The rear panel of an instrument housing, 1.5 mm thick and removable for service, is screwed to the painted steel covers round it at six points, and each point needs a bracket with an M4 thread, or 7,200 a year. From the cover's inner face and the panel's inner face, the panel's 4.5 mm hole lies 11 mm in from the cover, which is 1.2 mm sheet and may show no fixing on its outside. The covers slide on from behind over a chassis whose side walls stand 9.3 mm inside them and end 18.5 mm ahead of the panel; the bracket carries only the screw's pull and its share of the panel.

Nothing may show outside, so the bracket is welded to the cover's inner face and painted with it. That calls for bare steel, as a zinc coat would spoil the weld. It is a plain angle of 2 mm sheet with one bend, 16 mm wide.

The foot runs 16 mm forward along the cover and gives the weld a flat area. The other leg stands 18 mm in from the cover, which is past the line of the chassis wall. The whole lug is only 16 mm deep, though, so it stays 2.5 mm behind the wall's end when the cover slides home.

A thread cut in 2 mm sheet has 2 / 0.7 = 2.9 turns, which is little for a panel that comes off for service. The hole is therefore 5.4 mm, for a self-clinching M4 nut. At 11 mm from the cover the nut's 7.9 mm body sits on flat metal, 3 mm clear of the bend, and 4.3 mm of sheet remains beyond the hole.

The part in build123d (millimetres):

```python
"""Cover lug."""

from build123d import *

X = Vector(1, 0, 0)
Z = Vector(0, 0, 1)
CUT = Mode.SUBTRACT
STEEL = 2
CLINCH = {3: (4.2, 6.3, 1.5), 4: (5.4, 7.9, 2), 6: (8.7, 11, 4)}  # self-clinching nuts by thread: shank, body and height


def seat(at, up=Z, along=None):
    return Location(Plane(at, x_dir=along, z_dir=up))


LUG_HOLE = 11


def drill(seats, d, depth):
    with Locations(*seats):
        Cylinder(d / 2, depth, align=(Align.CENTER, Align.CENTER, Align.MAX), mode=CUT)


def angle(corner, out, up, width, root, leg, t, r=None):
    """Bent sheet: root runs along out to the outside corner, and leg rises from there along up."""
    r = r or t
    with BuildPart() as bent:
        with BuildSketch(Plane(corner, x_dir=out, z_dir=out.cross(up))) as section:
            Polygon((-root, 0), (0, 0), (0, leg), (-t, leg), (-t, t), (-root, t), align=None)
            fillet(section.vertices().sort_by_distance((0, 0, 0))[0], r + t)
            fillet(section.vertices().sort_by_distance((-t, t, 0))[0], r)
        extrude(amount=width / 2, both=True)
    return bent.part


with BuildPart() as lug:
    add(angle((0, 0, 0), X, Z, 16, 16, LUG_HOLE + 7, STEEL))
    drill([seat((0, 0, LUG_HOLE), X)], CLINCH[4][0], STEEL)

result = lug.part
```
